A depth camera looks out of the front of a robot's head, and something has to hold it there. Datum: the neck's axis at the top face of the head's floor; y forward, z up, mm.
- Four M4 screws on a 48 circle, at 45° to the axes, clamp the head's floor to the neck. They are the only fixing points, and they can go through this part.
- The camera weighs 72 g. Its flat back is at y 100, with two M3 threads 45 apart at z 58.
- Its cable comes up on the neck's axis, through a 24 hole in the head's floor, and plugs into the camera's back 37 mm to the robot's left of the middle. The plug needs a 15 hole in this part, which a slit rubber grip then closes.
- Footfalls shake the head: allow 10 g.
- The camera must go in and out from above, already on its holder.
- 20 a year.

Everything it joins lies on two planes at right angles, so an L of sheet with one bend is enough. It is laser-cut from 2 mm 5052-H32, which bends with an inside radius of one thickness, and slit cable grips are sold for that thickness.

The foot lies on the head's floor under the four neck screws, so it needs no fixings of its own. It ends 26 mm behind the neck's axis, 9 mm past the rear screws. The 15 mm cable hole is in the middle of the circle. The upright stands at y 100 and is 68 mm high, 10 mm above the camera's screws.

Both legs are 60 mm wide, which leaves 5.8 mm beside the camera's holes and keeps the upright's edge 7 mm from the middle of the camera's plug. At 10 g the camera pulls with 7 N, and its middle is 96 mm ahead of the front neck screws: about 675 N mm. The sheet ahead of these screws weighs 48 g and adds 280 N mm. Over the 34 mm³ left between their holes, that makes 28 MPa. The camera is screwed on outside the head. The pair is then lowered in 30 mm behind its place, because the head's front leans in over the camera, pushed forward and set down.

CAD program (CadQuery, mm):

```python
"""Camera bracket, drawn in the robot's frame: forward is -y, z is up, and the brief's datum lies at y = 10, z = 790."""

import cadquery as cq

CLEAR = {2.5: 2.9, 3: 3.4, 4: 4.5, 5: 5.5, 6: 6.6}
SHEET = 2
CAMERA_Y = -90
CAMERA_Z = 848
CAMERA_SCREW = 22.5
NECK_Y = 10
NECK_TOP = 786
NECK_CIRCLE = 48
CAMERA_BRACKET_HALF = 30
CAMERA_BRACKET_BACK = 36
CAMERA_BRACKET_TOP = 10
GRIP_WAY = 15                                 # a plug passes this hole, and a cord grip closes it

HELMET_HUB = NECK_TOP + 4


def make_camera_bracket():
    top = CAMERA_Z + CAMERA_BRACKET_TOP
    bend = 2 * SHEET                          # outer radius: the bend has one thickness inside

    bracket = (
        cq.Workplane("YZ")
        .moveTo(CAMERA_Y, top)
        .lineTo(CAMERA_Y, HELMET_HUB + bend)
        .tangentArcPoint((CAMERA_Y + bend, HELMET_HUB), relative=False)
        .lineTo(CAMERA_BRACKET_BACK, HELMET_HUB)
        .lineTo(CAMERA_BRACKET_BACK, HELMET_HUB + SHEET)
        .lineTo(CAMERA_Y + bend, HELMET_HUB + SHEET)
        .tangentArcPoint((CAMERA_Y + SHEET, HELMET_HUB + bend), relative=False)
        .lineTo(CAMERA_Y + SHEET, top)
        .close()
        .extrude(CAMERA_BRACKET_HALF, both=True)
    )

    neck = cq.Workplane("XY", origin=(0, NECK_Y, HELMET_HUB))
    neck_holes = neck.polarArray(NECK_CIRCLE / 2, 45, 360, 4).circle(CLEAR[4] / 2).extrude(SHEET)
    grip_hole = cq.Workplane("XY", origin=(0, NECK_Y, HELMET_HUB)).circle(GRIP_WAY / 2).extrude(SHEET)
    camera_holes = (
        cq.Workplane("XZ", origin=(0, CAMERA_Y, CAMERA_Z))
        .pushPoints([(CAMERA_SCREW, 0), (-CAMERA_SCREW, 0)])
        .circle(CLEAR[3] / 2)
        .extrude(-SHEET)
    )
    return bracket.cut(neck_holes).cut(grip_hole).cut(camera_holes)


result = make_camera_bracket()
```
